Over the frame of a prosthetic hand goes a skin that looks like a man's palm, is pleasant to touch and keeps dirt out of the mechanism, 250 a year. With the wrist's hinge as origin (x to the fingers, y to the thumb, z out of the palm), a metal guard backs the palm up to z = 22 mm, the four finger hinges lie at (83, 20), (83, -2.5), (80, -22) and (74.5, -39) mm, the thumb's root is centred on (34, 24, 10) mm, and the wrist's bellows is bonded on from x = 8 mm. A rigid back panel between x = 15.5 and 69 mm grips the skin's edge in a groove 1.05 mm wide that starts 1.1 mm under the surface; every finger and the thumb need a way out for their own soft sleeves, and the skin must come off for repair.

The skin has to be pulled on over the frame and come off again, so it is silicone, 1.8 mm thick: soft to touch and able to stretch. The palm's surface reaches z = 25 mm, which leaves up to about 1.2 mm between its inside and the guard. A grip presses the skin onto the guard and not into the mechanism.

Palm, knuckles and the ball of the thumb are one piece, since each seam would be a leak. There are five ways out, for four fingers and the thumb, shaped to the sleeves that are bonded there. At the wrist a neck 1.2 mm thick is set in by 1.8 mm, so that the bellows fits over it flush.

Round the window in the back the edge is recessed 1.1 mm for the panel and left 1.3 mm thick. The 1.05 mm groove squeezes it by 0.25 mm and seals. The shell is pressed round a mandrel that also shuts off the openings, then stripped off by stretching.

CAD program (build123d, mm):

```python
"""Palm shell."""

import functools
import math
from bisect import bisect
from itertools import accumulate
from build123d import *

X, Y, Z = Vector(1, 0, 0), Vector(0, 1, 0), Vector(0, 0, 1)
CUT = Mode.SUBTRACT
OVAL_END, OVAL_SIDE = (12, 16), (16, 36)  # centre and radius of the four arcs of a flat oval, 56 x 40
FINGERS = {"index": ((83, 20, 0), 4, 90, 1), "middle": ((83, -2.5, 0), 0, 93, 1), "ring": ((80, -22, 1.5), -2, 82, 0.93), "little": ((74.5, -39, 1.5), -4, 65, 0.84)}
DRIVEN = ("index", "middle")
CHORD_ANGLE = 70
FINGER_LENGTH = 93
FINGER_SEAMS = {"index": 42.5, "middle": 44, "ring": 39, "little": 36}
SLEEVE_FLARE = {"index": 3.3, "middle": 3.3, "ring": 4, "little": 4.8}
SLEEVE_FOLD = 2.8
SLEEVE_PITCH = 4.8
SLEEVE_BEAD = 0.7
FINGER_ROWS = [(2, -8.5, 8, -8.5, 8.5, 2.4), (14, -13.5, 6.5, -9, 9, 2.4), (28, -16.5, 1.5, -8.5, 8.5, 2.3), (43, -20.5, -1.5, -9.3, 9.3, 2.3),
               (56, -18.5, -2, -9, 9, 2.3), (70, -15.5, 0, -8.7, 8.7, 2.3), (80, -12, 2.5, -8.2, 8.2, 2.2), (87, -8.3, 3.6, -6.8, 6.8, 2.1), (91, -5, 3.2, -4.5, 4.5, 2),
               (92.6, -2.4, 2, -2.3, 2.3, 2), (93, -0.7, 0.9, -0.8, 0.8, 2)]
THUMB_JOINT = Vector(51, 43, 40.5)
SHELL_WALL = 1.8
PANEL_WALL = 1.1
PANEL_RIM = 2.4
RIB_START = -17
RIB_PITCH = 4.8
RIBS = 5
PALM_START = 11
CUFF, WRIST_TOP = (-30.5, 31.5, 22.8), (-31.7, 36.7, 22.8)  # y from, y to, half height
PALM_ROWS = [(PALM_START, -31.5, 36.5, -22.5, 22.5, (2, 2), 0), (22, -36.5, 39, -23.5, 24.8, (2.5, 2.6), 0), (36, -42, 39, -24, 25, (3.8, 3.2), 0),
             (50, -46, 37, -24, 24.6, (5.5, 3.5), 0), (59, -46.5, 34.5, -24, 24, (5.5, 3.7), 0), (76, -46, 33, -23.5, 22, (5.5, 3.7), 0)]
PALM_END = dict(end=(13, "flat"))
KNUCKLE_ROWS = [(-50, -12, 20.5, 55, 87, 2.6, 72), (-30.5, -14, 21, 58, 88.5, 2.6, 74), (-22, -15.8, 21, 60, 93, 2.5, 77), (-12, -16.5, 21, 62, 93.5, 2.5, 79),
                (-2.5, -17.3, 21, 62, 96.5, 2.5, 80), (9, -16.5, 21, 62, 94, 2.5, 80), (19, -16, 21, 62, 96, 2.5, 80), (32.5, -15.3, 20.5, 62, 96, 2.5, 80)]
KNUCKLE_ENDS = dict(start=(10, "dome"), end=(10, "dome"), at=Plane.YZ)
PANEL_CORNERS, PANEL_ROUND, PANEL_SIDE_R, PANEL_LEDGE = [(16.5, -16), (30, -23.5), (67, -25.5), (67, 28.2), (32, 29), (16.5, 21)], 4, 180, 2
THENAR, THENAR_R = Vector(34, 24, 10), 22.9
BOOT_LINE = [(5, 23.2), (9.5, 22.8), (13.5, 21.9), (17.5, 20.9), (21.5, 19.9), (25.5, 18.7), (29.5, 17.3), (33.5, 15.8), (39, 14.4)]  # along the thumb's root, mean radius


def polar(r, angle, centre=(0, 0)):
    x, y, *_ = centre
    return x + r * math.cos(math.radians(angle)), y + r * math.sin(math.radians(angle))


def facing(at, way):
    """A frame at that point with its z along that way."""
    return Location(Plane(at, z_dir=way))


def knuckle_frame(finger):
    """On the knuckle: x to the fingertips of the flat hand, y out of the palm, z along the hinge."""
    at, fan, _, _ = FINGERS[finger]
    return Pos(*at) * Rot(fan + 90, 0, 0)


def finger_frame(finger):
    return knuckle_frame(finger) * Rot(0, 0, CHORD_ANGLE)


BOOT = facing(THENAR, THUMB_JOINT - THENAR)


def pad(sketch, start, end, plane=Plane.XY, mode=Mode.ADD):
    """Extrudes a sketch between two heights over a plane."""
    extrude([plane.offset(start) * face for face in sketch.faces()], end - start, plane.z_dir, mode=mode)


def oval(grow=0.0):
    """A flat oval, of four arcs."""
    (end, small), (side, large) = OVAL_END, OVAL_SIDE
    meet = math.degrees(math.atan2(side, end))
    arcs = [((end, 0), small, 0, meet), ((0, -side), large, 90, 90 - meet), ((-end, 0), small, 180, meet), ((0, side), large, 270, 90 - meet)]
    return Face(Wire([Edge.make_three_point_arc(*(polar(r + grow, mid + k * half, c) for k in (-1, 0, 1))) for c, r, mid, half in arcs]))


def section(x, y0, y1, z0, z1, n, mid, slope, side):
    """The outline across X at x: y0 to y1 wide at height mid, z0 to z1 high. n: 2 an ellipse, 3 full, 6 nearly square; (above, below) if they differ. Both halves lean in from mid by slope, the draft."""
    y, half, edges = (y0 + y1) / 2, (y1 - y0) / 2, []
    for high, power in zip((z1 - mid, z0 - mid), n if isinstance(n, tuple) else (n, n)):
        if abs(high) < 1e-6:
            edges.append(Edge.make_line((x, y1, mid), (x, y0, mid)))
            continue
        lean = min(slope * abs(high), 0.6 * half)
        turns = [k * math.pi / 400 for k in range(401)]
        rise = [abs(math.sin(t)) ** (2 / power) if 0 < k < 400 else 0 for k, t in enumerate(turns)]
        fine = [complex(y + (half - lean * r) * math.copysign(abs(math.cos(t)) ** (2 / power), math.cos(t)), mid + high * r) for t, r in zip(turns, rise)]
        run = [0, *accumulate(abs(b - a) for a, b in zip(fine, fine[1:]))]
        spots = [(bisect(run, s := run[-1] * k / 12) - 1, s) for k in range(1, 12)]
        points = [fine[0], *(fine[i] + (fine[i + 1] - fine[i]) * ((s - run[i]) / (run[i + 1] - run[i])) for i, s in spots), fine[-1]]
        ways = [Vector(0, -lean, way * high).normalized() * (run[-1] / 12) for way in (1, -1)]
        edges.append(Edge.make_spline([Vector(x, p.real, p.imag) for p in points], ways, parameters=list(range(13)), scale=False))
    return Wire([edges[side < 0], Edge.make_line((x, y0, mid), (x, y1, mid))] if side else edges)


def rounded(s, depth, how):
    """Rows that close the end s over depth: a "dome", a barrel about "y" or "z" (which narrows at its tip, for draft), or "flat" with an edge of that radius."""
    x, y0, y1, z0, z1, n, mid = s
    y, out = (y0 + y1) / 2, []
    for f in (0.12, 0.2, 0.3, 0.4, 0.5, 0.6, 0.7, 0.8, 0.87, 0.93, 0.97, 0.99, 1):
        fy, fz = {"dome": (f, f), "y": (1, f), "z": (f, 1 - (1 - f) ** 4 * 1.3), "flat": (1, 1)}[how]
        edge = abs(depth) * (1 - f) * (how == "flat")
        out.append((x + depth * (1 - math.sqrt(1 - f * f)), y + (y0 - y) * fy + edge, y + (y1 - y) * fy - edge, mid + (z0 - mid) * fz + edge, mid + (z1 - mid) * fz - edge, n, mid))
    return out


def even(rows):
    """Rows at even steps, on curves that pass through the given ones and never overshoot them: a loft through uneven sections bulges."""
    flat = [(*r[:5], *(r[5] if isinstance(r[5], tuple) else (r[5], r[5])), r[6]) for r in rows]
    steps = [math.hypot(b[0] - a[0], max(abs(v - u) for u, v in zip(a[1:5], b[1:5]))) for a, b in zip(flat, flat[1:])]
    rates = [[(v - u) / h for u, v in zip(a, b)] for a, b, h in zip(flat, flat[1:], steps)]
    slopes = [rates[0], *([2 * p * q / (p + q) if p * q > 0 else 0 for p, q in zip(a, b)] for a, b in zip(rates, rates[1:])), rates[-1]]
    out, count = [], min(max(round(sum(steps) / min(steps) / 2), 14), 36)
    for i in range(count):
        s, k = i * sum(steps) / (count - 1), 0
        while k < len(steps) - 1 and s > steps[k]:
            s, k = s - steps[k], k + 1
        t, h = s / steps[k], steps[k]
        r = [(1 + 2 * t) * (1 - t) ** 2 * a + t * (1 - t) ** 2 * h * p + t * t * (3 - 2 * t) * b + t * t * (t - 1) * h * q for a, b, p, q in zip(flat[k], flat[k + 1], slopes[k], slopes[k + 1])]
        out.append((*r[:5], (r[5], r[6]), r[7]))
    return out


def laid(rows, wall, start, end, past):
    rows = [(*r[:5], r[5] if len(r) > 5 else 2.5, r[6] if len(r) > 6 else (r[3] + r[4]) / 2) for r in rows]
    if wall:
        slope = lambda k, i: (rows[min(k + 1, len(rows) - 1)][i] - rows[max(k - 1, 0)][i]) / (rows[min(k + 1, len(rows) - 1)][0] - rows[max(k - 1, 0)][0])
        rows = [(r[0], *(r[i] + wall * math.hypot(1, slope(k, i)) * (1 if i % 2 else -1) for i in range(1, 5)), *r[5:]) for k, r in enumerate(rows)]
    for way, how in ((1, start), (-1, end)):
        first, rest = (rows[0], rows[1:]) if way > 0 else (rows[-1], rows[-2::-1])
        first = (first[0] + way * (wall if how else -past * bool(wall)), *first[1:])
        rows = ((rounded(first, way * max(how[0] - wall, 1), how[1]) if how else [first]) + rest)[::way]
    return even(rows)


def body(rows, wall=0.0, start=None, end=None, side=0, past=1.0, draft=1.5, at=Plane.XY):
    """A smooth solid along X through rows (x, y0, y1, z0, z1, n, mid); n and mid may be left off; mid = z0 (a flat bottom) is for solid bodies with square or dome ends only.
    start, end: (depth, "dome", "y", "z" or "flat") closes that end inside the first or last x, round or with an edge radius, and the next row lies further in than depth; None cuts it square and leaves it open.
    With wall: the room inside, which runs past an open end. side: 1 or -1 gives only what lies above or below mid; a room then reaches 1 past it, so that a half shell is the one less the other. at: where X, Y and Z lie."""
    rows = [(*r[:6], r[6] - side * bool(wall)) for r in laid(rows, wall, start, end, past)]
    near = [(rows[max(k - 1, 0)], rows[min(k + 1, len(rows) - 1)]) for k in range(len(rows))]
    steep = [min(math.hypot(1, max(abs(b[1] - a[1]), abs(b[2] - a[2])) / (b[0] - a[0])), 4) for a, b in near]
    return Solid.make_loft([at * section(*r, math.tan(math.radians(draft)) * s, side) for r, s in zip(rows, steep)])


@functools.cache
def palm_body(wall=0):
    return body(PALM_ROWS, wall, draft=0, **PALM_END)


def wrist_section(x, inset, gather=0):
    along = min(max((x - RIB_START + 6) / (PALM_START - RIB_START + 6), 0), 1)
    y0, y1, half = (a + (b - a) * along for a, b in zip(CUFF, WRIST_TOP))
    return Wire([Edge.make_ellipse((y1 - y0) / 2 - inset, half - inset - gather, Plane((x, (y0 + y1) / 2, 0), Y, X))])


def wrist_loft(*stations):
    return Solid.make_loft([wrist_section(*station) for station in stations])


NECK_FROM = RIB_START + RIBS * RIB_PITCH + 1


@functools.cache
def shell_body(wall=0):
    """Palm, knuckles and ball of the thumb as one solid; with wall, the room inside."""
    with BuildPart() as piece:
        add(palm_body(wall))
        add(body(KNUCKLE_ROWS, wall, draft=0, **KNUCKLE_ENDS))
        add(BOOT * Solid.make_sphere(THENAR_R - wall))
        if wall:
            pad(oval(30), 0, PALM_START + 1.5, Plane.YZ, CUT)
            add(panel_layer(-1.5, PANEL_RIM), mode=CUT)
        inset = SHELL_WALL + (1.2 if wall else 0)  # the neck that the bellows is bonded to
        add(wrist_loft((NECK_FROM - bool(wall), inset), (PALM_START + 2, inset - 0.2)))
    return piece.part


PANEL_SIDES = [RadiusArc(a, b, -PANEL_SIDE_R).edge() for a, b in zip(PANEL_CORNERS, PANEL_CORNERS[1:] + PANEL_CORNERS[:1])]


def panel_outline(inset=0.0):
    with BuildSketch(mode=Mode.PRIVATE) as panel:
        Circle(PANEL_SIDE_R)
        for side in PANEL_SIDES:
            with Locations(side.arc_center):
                Circle(PANEL_SIDE_R - inset, mode=Mode.INTERSECT)
        fillet(panel.vertices(), PANEL_ROUND - inset)
    return panel.face()


@functools.cache
def shell_openings():
    """The ways out for the four fingers and the thumb, and the window under the back panel."""
    fingers = [finger_frame(finger) * sleeve_body(finger) for finger in FINGERS]
    thumb = BOOT * Solid.make_cone(BOOT_LINE[1][1] - 2, BOOT_LINE[-1][1] + 1, 28, Plane.XY.offset(6))
    return [*fingers, thumb, Solid.extrude(Pos(0, 0, -12) * panel_outline(PANEL_LEDGE), Z * -20)]


def panel_layer(inset, depth):
    """All that lies within the panel's outline, down to this depth under the back of the hand."""
    with BuildPart() as layer:
        pad(panel_outline(inset), -30, -10)
        add(palm_body(depth), mode=CUT)
    return layer.part


def panel_recess():
    return panel_layer(-0.15, PANEL_WALL)


def finger_rows(finger):
    _, _, length, girth = FINGERS[finger]
    k, rows = length / FINGER_LENGTH, []
    for x, y0, y1, z0, z1, n in FINGER_ROWS:
        middle, half = (y0 + y1) / 2 * k, (y1 - y0) / 2 * girth
        rows.append((x * k, middle - half, middle + half, z0 * girth, z1 * girth, n, 0))
    return rows


def finger_ring(x, back, front, half, n, mid):
    return Plane((0, 0, 0), X, Y) * section(x, -half, half, back, front, n, mid, 0, 0)


def finger_section(finger, x, inset=0.0, palmar=0.0, dorsal=0.0):
    """The finger's outline at x, that much smaller all round and that much fuller on the palm's side and on the back."""
    rows = even(finger_rows(finger))
    a, b = rows[(k := bisect([row[0] for row in rows], x, 1)) - 1], rows[k]
    _, y0, y1, _, half = (u + (v - u) * (x - a[0]) / (b[0] - a[0]) for u, v in zip(a[:5], b[:5]))
    return finger_ring(x, y0 + inset - dorsal, y1 - inset + palmar, half - inset, a[5], (y0 + y1) / 2)


def sleeve_sections(finger, wall=0.0):
    """From inside the knuckle to the seam: a root that blends into the knuckle, folds and cuff. With wall, of the room inside, which has a bead in its cuff."""
    seam, step, flanks = FINGER_SEAMS[finger], SLEEVE_PITCH / 2, 7 if finger in DRIVEN else 5
    first, thicker = seam - (flanks + 2) * step, wall * (math.hypot(1, SLEEVE_FOLD / step) - 1)
    root = [finger_section(finger, first * share, wall, SLEEVE_FOLD, SLEEVE_FLARE[finger] * (1 - share) ** 2) for share in (0, 0.4, 0.6, 0.8)]
    folds = [finger_section(finger, first + k * step, wall, SLEEVE_FOLD - thicker if k % 2 == 0 else 0.3 - thicker) for k in range(flanks + 1)]
    return [*root, *folds, finger_section(finger, seam - step, wall and wall + SLEEVE_BEAD), finger_section(finger, seam, wall)]


@functools.cache
def sleeve_body(finger, wall=0.0):
    return Solid.make_loft(sleeve_sections(finger, wall), ruled=True)


with BuildPart() as piece:
    add(shell_body())
    add(panel_recess(), mode=CUT)
    add(shell_body(SHELL_WALL), mode=CUT)
    for opening in shell_openings():
        add(opening, mode=CUT)

result = piece.part
```
